- Cushion inside the end plate of a wafer hand's shipping guard. It catches the two ceramic blade tips when they whip, and otherwise stays 3 mm clear of them.
- Datum: the end plate's flat inner face is x 0, with x pointing toward the hand; y 0 is the centre plane; z 0 is the top of the steel rails' feet. Sizes are in mm.
- Tips: each spans y 55 to 75 on its side and z 8.8 to 12.3, fingers included, and ends at x 4.5.
- Rails: webs at y ±82, upper flanges at z 32. Other foam on them begins at x 18.5.
- The end plate slides off along x with the cushion on it, and can be knocked 1 toward the hand.
- Load: at 15 g the 0.19 kg blade puts about 3/8 of its 28 N on the tips, 5 N each.
- It is packed in a clean room beside bare wafer-handling parts, so it mustn't shed fibres.
- Two equal layers make one cushion: 600 pieces a year, with no press tools beyond a simple knife.

Each tip needs foam above and below it but none in its way when the end plate slides off. The piece is therefore a bar, 152 x 29 mm, with a slot cut into each end. A slot is 9.45 mm high: 3.45 mm of tine and finger, and 3 mm free on either side. It starts at y 52, 3 mm inboard of the tine.

The slots are open outward. With 3 mm of clearance there too, a closing wall would have at most 4 mm left before the rail.

Each layer is 8 mm thick. Two make 16 mm, which covers the last 11.5 mm of the tips and leaves 1.5 mm to the rails' foam after a knock. One layer would cover only 3.5 mm. On the tine's underside, 20 x 11.5 mm, 5 N presses with about 0.02 MPa, which soft foam can take.

Below the tip, the rails' feet back the foam once it has given 1.5 mm. Above, a bar of 18 mm would have nothing behind it: only a tongue 4.3 mm thick would stand out there, 12.5 mm under the rails' flanges. 5 N, 10 mm out from the end plate, would bend it with up to 0.7 MPa, so it would fold away and not catch the tip. The bar therefore reaches 11 mm higher, which makes its upper tongues 15.3 mm thick. The flanges are 1.5 mm above them and back them too.

The thin tongues go at the bottom. The other way up, the bar would run into the tips as the end plate is slid on.

Closed-cell foam has no loose fibres. It comes with adhesive on its back, and a plain knife die cuts the whole outline in one stroke. Thin layers also cut squarer than a 16 mm block.

The model, in FreeCAD:

```python
"""Tip foam: one layer, drawn lying flat. Here x runs down its height, y along its length and z through its thickness.

The origin is on one face, midway along the bar and in the middle of the slots' height. On the end plate it lies 10.5 above the rails' feet, level with the middle of the tips.
"""

import FreeCAD as App
import Part
from FreeCAD import Vector

TIP_T = 1.2
TINE_IN = 55
FINGER_H = 2.25
PAD_R = 1
FOAM_W, FOAM_H, FOAM_T, FOAM_GAP = 152, 29, 8, 3  # each of two layers; it stands clear of the tips, and only catches their whip
FOAM_LOW = 9  # from the origin down to its lower edge; the rest reaches up to just below the rails' flanges, which back it
FOAM_SLOT_Y, FOAM_SLOT_H = TINE_IN - FOAM_GAP, TIP_T + FINGER_H + 2 * FOAM_GAP

foam = Part.makeBox(FOAM_H, FOAM_W, FOAM_T, Vector(FOAM_LOW - FOAM_H, -FOAM_W / 2, 0))
slot_l = FOAM_W - 2 * FOAM_SLOT_Y
for side in (1, -1):  # a slot for each tip
    corner = Vector(-FOAM_SLOT_H / 2, side * FOAM_W / 2 - slot_l / 2, 0)
    foam = foam.cut(Part.makeBox(FOAM_SLOT_H, slot_l, FOAM_T, corner))
upright = [e for e in foam.Edges if e.BoundBox.ZLength > FOAM_T / 2]
foam = foam.makeFillet(PAD_R, upright)

result = foam
Part.show(result)
```
